This unloaded shell closes the underside and flanks of a drone's frame against rain and dust (IP54); 150 are needed a year. Heights are from the underside of the frame's lower plate, whose edge lies 180 mm out at the two side arms, 224 mm at the four diagonal arms and 225 mm at nose and tail: six 30 mm arms leave at 60° steps, 35.5 mm up, a cover seals on a foam cord 57.5 mm up, and four posts offer M3 threads 27.5 mm up on seats leaning out by 3°, 227.9 mm out along the diagonal arms and 39 mm beside them, toward nose and tail. Through the floor pass 5.7 mm screw heads, four 18 mm leg ends that lean 16° at (±171, ±36), four 14 mm cargo studs at (±90, ±150) and two 6 mm release pins that travel 8 mm outward from (-50, 196) and (50, -196); the shell also takes a 16 mm button, two antenna jacks, a camera and a rangefinder.

A large, shallow, unloaded shell at 150 a year suits thermoforming: one simple mould, with every opening routed afterwards. ABS forms well and takes paint. The wall is 1.5 mm. All sides lean by 3°, which matches the post seats and lets the shell leave its mould. The floor's edge has a 3 mm radius.

The floor must not be trapped in the frame's joints, because plastic creeps and the joints would go slack. Holes of 7 mm therefore leave 0.65 mm round the frame's screw heads, and 20 mm holes clear the slanted leg ends by 0.2 mm or more. The tub hangs on its four side screws, and only the light camera's two screws clamp its floor.

The leg holes reach 181 mm out, 1 mm past the plate's edge, so each leaves a gap of 0.6 mm or more straight into the shell, and left open it would miss IP54. Once the legs are screwed on, a bead of soft neutral-cure silicone therefore closes the ring round each leg end, lapping both leg and floor; it is cut and laid anew whenever a leg is changed. Under each post, two 7 mm holes 8 mm apart would leave a web of only 1 mm, which can tear in routing, so one slot of 7 x 15 mm takes both screw heads.

The arm slots are 32 mm wide, 1 mm clear of the tube on each side. They are round above and run down almost to the floor, and separate boots close them. Cargo studs get 15.5 mm holes, and the release pins get slots that allow their full travel.

CAD program (CadQuery, mm):

```python
"""Body tub. Z is measured from the ground: the underside of the frame's lower plate is at Z = 300.5. The nose points to -Y."""

import math
import cadquery as cq

M3_CLEAR = 3.4
ARM_ANGLES = (0, 60, 120, 180, 240, 300)
ARM_Z = 336
SIDE_R, FACET_R, NOSE_R = 187, 231, 232
SIDE_FLAT, FLANK_ANGLE, BODY_CORNER = 45, 5, 26
BELLY_Z, RIM_Z = 299, 358
SHELL_T, TUB_DRAFT, TUB_EDGE = 1.5, 3, 3
SLOT_W, SLOT_Z = 32, 304.5
SHELL_SCREW_Z, SHELL_SCREW_ACROSS = 328, 39
HEAD_WAY, PLUG_WAY = 7, 20  # the frame's screws and the legs pass the tub's floor without touching it; silicone seals the rings round the legs
CLAMP_PITCH = 38
INNER_CLAMP_R, OUTER_CLAMP_INSET = 122, 13
SHELL_POST_INSET = 15
SHELL_POST_PITCH = 8
SPACER_D = 6
LEG_TOP = (171, 36)
POST_D = 13
STUD_AT = (90, 150)
STUD_NECK = 6
STUD_WAY = 15.5
LATCH_TRAVEL = 7
OVERTRAVEL = 1
SLIDER_TRAVEL = LATCH_TRAVEL + OVERTRAVEL
CROSSBAR_Y = STUD_AT[1] + STUD_NECK / 2 + 0.2
CROSSBAR_W = 13
SPRING_Y = CROSSBAR_Y + CROSSBAR_W
SPRING_L = 28
RELEASE_AT = (-50, 196)
STEM_GUIDE_Y = 50
STEM_GUIDE_PITCH = 22
TAIL_GUIDE_L = 9
TAIL_GUIDE_PITCH = 14
TAIL_GUIDE_Y = SPRING_Y + SPRING_L + TAIL_GUIDE_L / 2
SERVO_POSTS = [(-45, 0), (27, 0)]
SWITCH_X = 56
SWITCH_PITCH = 9.5
SWITCH_PRESSED = 8.05
BOARD_POST = (22, 24)
SENSOR_PITCH = 15
BOX_SENSOR_AT = (-56, 146)
BAY_Y, BAY_PITCH = 164, (58, 49)  # single-board computer, holes 58 x 49
MODULE_PITCH = 36
MODULE_AT = (135, 90)
RANGEFINDER_AT, RANGEFINDER_PITCH = (40, 211), 27
BUTTON_X, BUTTON_Z, BUTTON_HOLE, JACK_HOLE = -28, 334, 16.5, 6.5
WHIP_Y = 29
WHIP_Z = 316
CAMERA_TAB_Y = 219
CAMERA_PITCH = 22


def corners(x, y):
    return [(x, y), (-x, y), (-x, -y), (x, -y)]


def pair(pitch):
    return (-pitch / 2, pitch / 2)


def turned(angle, x, y):
    """The point (x, y) turned about the body's axis"""
    a = math.radians(angle)
    return (x * math.cos(a) - y * math.sin(a), x * math.sin(a) + y * math.cos(a))


def half_turns(points):
    return points + [(-x, -y) for x, y in points]


WALL_R = [FACET_R if a % 180 else SIDE_R for a in ARM_ANGLES]
CLAMP_HOLES = [
    turned(a, r, y)
    for a, wall in zip(ARM_ANGLES, WALL_R)
    for r in (INNER_CLAMP_R, wall - OUTER_CLAMP_INSET)
    for y in pair(CLAMP_PITCH)
]
SHELL_FIXINGS = [(a, SHELL_SCREW_ACROSS * (1 if a % 180 == 60 else -1)) for a in ARM_ANGLES if a % 180]
BAY_POSTS = half_turns([(x, BAY_Y + y) for x, y in corners(BAY_PITCH[0] / 2, BAY_PITCH[1] / 2)])
GUIDE_HOLES = half_turns([(x, y) for pitch, y in ((STEM_GUIDE_PITCH, STEM_GUIDE_Y), (TAIL_GUIDE_PITCH, TAIL_GUIDE_Y)) for x in pair(pitch)])
MODULE_HOLES = [(x + dx, y) for x, y in corners(*MODULE_AT) for dx in pair(MODULE_PITCH)]
RANGEFINDER_HOLES = [(RANGEFINDER_AT[0] + dx, RANGEFINDER_AT[1]) for dx in pair(RANGEFINDER_PITCH)]
BELLY_HOLES = corners(*BOARD_POST) + BAY_POSTS + SERVO_POSTS + MODULE_HOLES + RANGEFINDER_HOLES
BOX_SENSOR_HOLES = half_turns([(BOX_SENSOR_AT[0] + dx, BOX_SENSOR_AT[1]) for dx in pair(SENSOR_PITCH)])
CAMERA_HOLES = [(x, -CAMERA_TAB_Y) for x in pair(CAMERA_PITCH)]
SWITCH_HOLES = half_turns([(SWITCH_X + dx, CROSSBAR_Y - SWITCH_PRESSED) for dx in pair(SWITCH_PITCH)])
CATCHES = half_turns([(0, STUD_AT[1])])


def body_outline(z, inset):
    """The body's plan at height z"""
    side, facet, nose = SIDE_R - inset, FACET_R - inset, NOSE_R - inset
    sin, cos, flank = math.sin(math.radians(60)), math.cos(math.radians(60)), math.tan(math.radians(FLANK_ANGLE))
    y = (facet - cos * (side + SIDE_FLAT * flank)) / (sin - cos * flank)
    quarter = [(side, SIDE_FLAT), (side - (y - SIDE_FLAT) * flank, y), ((facet - nose * sin) / cos, nose)]
    half = [(x, -y) for x, y in reversed(quarter)] + quarter
    outline = half_turns(half)
    return (
        cq.Sketch()
        .polygon(outline + outline[:1])
        .vertices()
        .fillet(max(BODY_CORNER - inset, 12))
        .moved(cq.Location(cq.Vector(0, 0, z)))
    )


def tub_form(wall=0, past=0):
    """The tub's outside or, with a wall, the room in it, running on past the rim."""
    slope = math.tan(math.radians(TUB_DRAFT))
    outlines = [body_outline(z, wall + (RIM_Z - z) * slope) for z in (BELLY_Z + wall, RIM_Z + past)]
    return (
        cq.Workplane("XY")
        .placeSketch(*outlines)
        .loft(ruled=True)
        .faces("<Z")
        .edges()
        .fillet(TUB_EDGE - wall)
    )


def arm_slot(angle, reach):
    r, drop = SLOT_W / 2, ARM_Z - SLOT_Z
    return (
        cq.Workplane("YZ", origin=(reach + 2, 0, ARM_Z))
        .moveTo(-r, 0)
        .threePointArc((0, r), (r, 0))
        .lineTo(r, -drop)
        .lineTo(-r, -drop)
        .close()
        .extrude(-12)
        .edges("|X and <Z")
        .fillet(3.5)
        .rotate((0, 0, 0), (0, 0, 1), angle)
    )


def wall_hole(d, angle, reach, z, across=0):
    """A hole square to the tub's leaning wall"""
    lean = math.radians(TUB_DRAFT)
    wall = cq.Plane(
        origin=(reach - (RIM_Z - z) * math.tan(lean), across, z),
        xDir=(0, 1, 0),
        normal=(math.cos(lean), 0, -math.sin(lean)),
    )
    return cq.Workplane(wall).circle(d / 2).extrude(4, both=True).rotate((0, 0, 0), (0, 0, 1), angle)


def belly_openings():
    """Diameters and places of the holes that the tub's floor and the lower plate share"""
    return [(M3_CLEAR, CAMERA_HOLES), (6, [(0, -CAMERA_TAB_Y)]), (POST_D + 1, [RANGEFINDER_AT]), (STUD_WAY, corners(*STUD_AT))]


def frame_screws():
    return CLAMP_HOLES + BELLY_HOLES + GUIDE_HOLES + BOX_SENSOR_HOLES


def tub_openings():
    heads = frame_screws() + SWITCH_HOLES + CATCHES  # the side posts' screws have slots
    return belly_openings() + [(HEAD_WAY, heads), (PLUG_WAY, corners(*LEG_TOP))]


tub = tub_form().cut(tub_form(SHELL_T, 1))
for angle, reach in zip(ARM_ANGLES, WALL_R):
    tub = tub.cut(arm_slot(angle, reach))

FLOOR_CUT = SHELL_T + 2
for d, places in tub_openings():
    tub = tub.cut(cq.Workplane("XY", origin=(0, 0, BELLY_Z - 1)).pushPoints(places).circle(d / 2).extrude(FLOOR_CUT))

# The way of a slider's release pin
release_slots = (
    cq.Workplane("XY", origin=(0, 0, BELLY_Z - 1))
    .pushPoints(half_turns([(RELEASE_AT[0], RELEASE_AT[1] + SLIDER_TRAVEL / 2)]))
    .slot2D(SLIDER_TRAVEL + SPACER_D + 1.5, SPACER_D + 1.5, 90)
    .extrude(FLOOR_CUT)
)
tub = tub.cut(release_slots)

for angle, across in SHELL_FIXINGS:
    post_slot = (
        cq.Workplane("XY", origin=(0, 0, BELLY_Z - 1))
        .center(FACET_R - SHELL_POST_INSET, across)
        .slot2D(SHELL_POST_PITCH + HEAD_WAY, HEAD_WAY)  # one for both screws of a side post: two holes would leave a web of 1
        .extrude(FLOOR_CUT)
        .rotate((0, 0, 0), (0, 0, 1), angle)
    )
    tub = tub.cut(post_slot)

tub = tub.cut(wall_hole(BUTTON_HOLE, 90, NOSE_R, BUTTON_Z, -BUTTON_X))  # 16 mm panel button
# antenna jacks: one beside a side arm, one at the tail
tub = tub.cut(wall_hole(JACK_HOLE, 180, SIDE_R, WHIP_Z, -WHIP_Y))  # SMA bulkhead, 1/4-36
tub = tub.cut(wall_hole(JACK_HOLE, 90, NOSE_R, WHIP_Z))
for angle, across in SHELL_FIXINGS:
    tub = tub.cut(wall_hole(M3_CLEAR, angle, FACET_R, SHELL_SCREW_Z, across))

result = tub
```
